- Carries the gear and main bearing of a robot's vertical axis, and closes their grease room toward a dry belt below.
- Heights run from its seat in an aluminium base, in mm. The base has a Ø150 bore, 19 deep, a Ø110 opening, and six M5 threads on Ø124 from 0°.
- Main bearing: outer ring Ø140, underside at +16. A clamp ring presses it down and leaves room up to +21.5.
- Fixed gear ring: Ø85, underside at +9, twelve M4 on Ø75 from 0°.
- Hub, which turns round the gear ring: Ø109, underside at +12.
- Input shaft: two bearings 30 × 42 × 7 with undersides at −11 and +1; a seal 30 × 37 × 4 at −3.
- Motor bracket: four M4 spacers on Ø71, against a face at −11, at −22.5°, 67.5°, 112.5° and 202.5°.
- Loads: 157 N m peak about the axis, 260 N m tilting.
- 1,000 a year.

Gear ring, input shaft and main bearing must share one axis, or the gear runs unevenly. That makes this a turned part. The seats for the main bearing, the gear ring and the upper shaft bearing are cut in one chucking. It is 6061, anodised, and grows with the aluminium base as it warms.

The bearing's seat is a 5 mm high rim. The gear ring needs only a 1.5 mm deep recess to centre it. Its twelve screws each carry 157 / (12 × 0.0375) = 350 N by friction.

Six counterbored M5 screws hold the plate, with 6 mm of metal under their heads. An O-ring groove in the seat face, inside the screws, keeps grease from creeping under the plate. The shaft seal sits between the two bearings, against a narrow shoulder that also locates the lower one. The spacers' threads are blind, so they open no path to the belt.

The part in CadQuery (millimetres):

```python
"""J1 drive plate. Heights here run from the floor under the robot; the seat in the base, the brief's zero, is at z = 243."""

import math
import cadquery as cq

LEAD_IN = 0.5
SLIP = 0.04
TIGHT = 0.02
WIDE_SLIP = 0.1  # on diameter: the plate in the base's bore, which is milled and centres no gear
PITCH = {3: 0.5, 4: 0.7, 5: 0.8, 6: 1, 8: 1.25, 10: 1.5}
CLEAR = {3: 3.4, 4: 4.5, 5: 5.5, 6: 6.6, 8: 9, 10: 11}
CORD, GROOVE_WIDE, GROOVE_DEEP = 1.5, 2, 1.15  # metric O-rings and their grooves
J1_BEARING = (100, 140, 16)
J1_BEARING_LOW = 259
J1_PLATE_D, J1_PLATE_PCD, J1_PLATE_SEAT, J1_PLATE_LOW, J1_LEDGE_D = 150, 124, 243, 232, 110
J1_RIM_BORE, J1_RIM_TOP, J1_O_RING = 134, 264, 113
J1_SPLINE_D = 85
J1_SPLINE_PCD = 75
J1_SPLINE_LOW = 252
BEARING_6806 = (30, 42, 7)
J1_SHAFT_SEAL = (30, 37, 4)
SPACER_PCD = 71


def polar(r, angle):
    return r * math.cos(math.radians(angle)), r * math.sin(math.radians(angle))


def broken(section):
    """A turned section (r, z) with its chamfers drawn out; a third number is that corner's chamfer."""
    points = []
    for before, p, after in zip(section[-1:] + section, section, section[1:] + section[:1]):
        for q in (before, after) if len(p) > 2 else ():
            share = p[2] / math.dist(p[:2], q[:2])
            points.append((p[0] + (q[0] - p[0]) * share, p[1] + (q[1] - p[1]) * share))
        points += [p] if len(p) == 2 else []
    return points


def turned(section):
    return cq.Workplane("XZ").polyline(broken(section)).close().revolve(360, (0, 0, 0), (0, 1, 0))


def tapped(d, depth):
    """A tapped hole with its mouth at the origin, running down."""
    # The drill's diameter and the depth of its full diameter
    core, deep = d - PITCH[d], depth + 1.6 * PITCH[d]
    point = core / 2 * math.tan(math.radians(20))
    return turned([(0, 0.01), (d / 2, 0.01), (d / 2, -depth), (core / 2, -depth), (core / 2, -deep), (0, -deep - point)])


SPACER_ANGLES = (67.5, 157.5, -157.5, -67.5)

C = LEAD_IN
J1_BEARING_SEAT_R = (J1_BEARING[1] + SLIP / 2) / 2
J1_PLATE_TOP, J1_UPPER_BEARING = J1_SPLINE_LOW + 1.5, J1_SPLINE_LOW - 1 - BEARING_6806[2]
J1_PLATE_R, J1_SHAFT_SEAL_LOW, J1_LOWER_SHOULDER = (J1_PLATE_D - WIDE_SLIP) / 2, J1_UPPER_BEARING - J1_SHAFT_SEAL[2], J1_PLATE_LOW + BEARING_6806[2]
STAGE_SPOTS = [polar(SPACER_PCD / 2, angle - 90) for angle in SPACER_ANGLES]  # the stage is turned by -90 degrees
J1_SEAT_R = (BEARING_6806[1] - TIGHT) / 2
DRIVE_PLATE_SECTION = [(J1_SEAT_R, J1_PLATE_LOW, C), (J1_LEDGE_D / 2 - 2, J1_PLATE_LOW, C), (J1_LEDGE_D / 2 - 2, J1_PLATE_SEAT), (J1_PLATE_R, J1_PLATE_SEAT, C), (J1_PLATE_R, J1_RIM_TOP, C),
                       (J1_BEARING_SEAT_R, J1_RIM_TOP, C), (J1_BEARING_SEAT_R, J1_BEARING_LOW), (J1_RIM_BORE / 2, J1_BEARING_LOW), (J1_RIM_BORE / 2, J1_PLATE_TOP),
                       (J1_SPLINE_D / 2, J1_PLATE_TOP, C), (J1_SPLINE_D / 2, J1_SPLINE_LOW), (J1_SEAT_R, J1_SPLINE_LOW, C), (J1_SEAT_R, J1_UPPER_BEARING),
                       (J1_SHAFT_SEAL[1] / 2, J1_UPPER_BEARING, 0.3), (J1_SHAFT_SEAL[1] / 2, J1_SHAFT_SEAL_LOW), (J1_SHAFT_SEAL[1] / 2 - 1, J1_SHAFT_SEAL_LOW),
                       (J1_SHAFT_SEAL[1] / 2 - 1, J1_LOWER_SHOULDER), (J1_SEAT_R, J1_LOWER_SHOULDER)]

plate = turned(DRIVE_PLATE_SECTION)

# screws, with their heads sunk
plate = (
    plate.copyWorkplane(cq.Workplane("XY", origin=(0, 0, J1_PLATE_TOP)))
    .polarArray(J1_PLATE_PCD / 2, 0, 360, 6)
    .cboreHole(CLEAR[5], 9.5, J1_PLATE_TOP - (J1_PLATE_SEAT + 6))
)

# spline threads
spline_thread = tapped(4, 8).val()
plate = plate.cut(
    cq.Workplane("XY", origin=(0, 0, J1_SPLINE_LOW))
    .polarArray(J1_SPLINE_PCD / 2, 0, 360, 12)
    .eachpoint(lambda loc: spline_thread.moved(loc), True)
)

# O-ring groove
plate = plate.cut(
    cq.Workplane("XY", origin=(0, 0, J1_PLATE_SEAT))
    .circle((J1_O_RING + CORD + GROOVE_WIDE) / 2)
    .circle((J1_O_RING + CORD - GROOVE_WIDE) / 2)
    .extrude(GROOVE_DEEP)
)

# spacer threads, from below
spacer_thread = tapped(4, 10.5).rotate((0, 0, 0), (1, 0, 0), 180).val()
plate = plate.cut(
    cq.Workplane("XY", origin=(0, 0, J1_PLATE_LOW))
    .pushPoints(STAGE_SPOTS)
    .eachpoint(lambda loc: spacer_thread.moved(loc), True)
)

result = plate
```
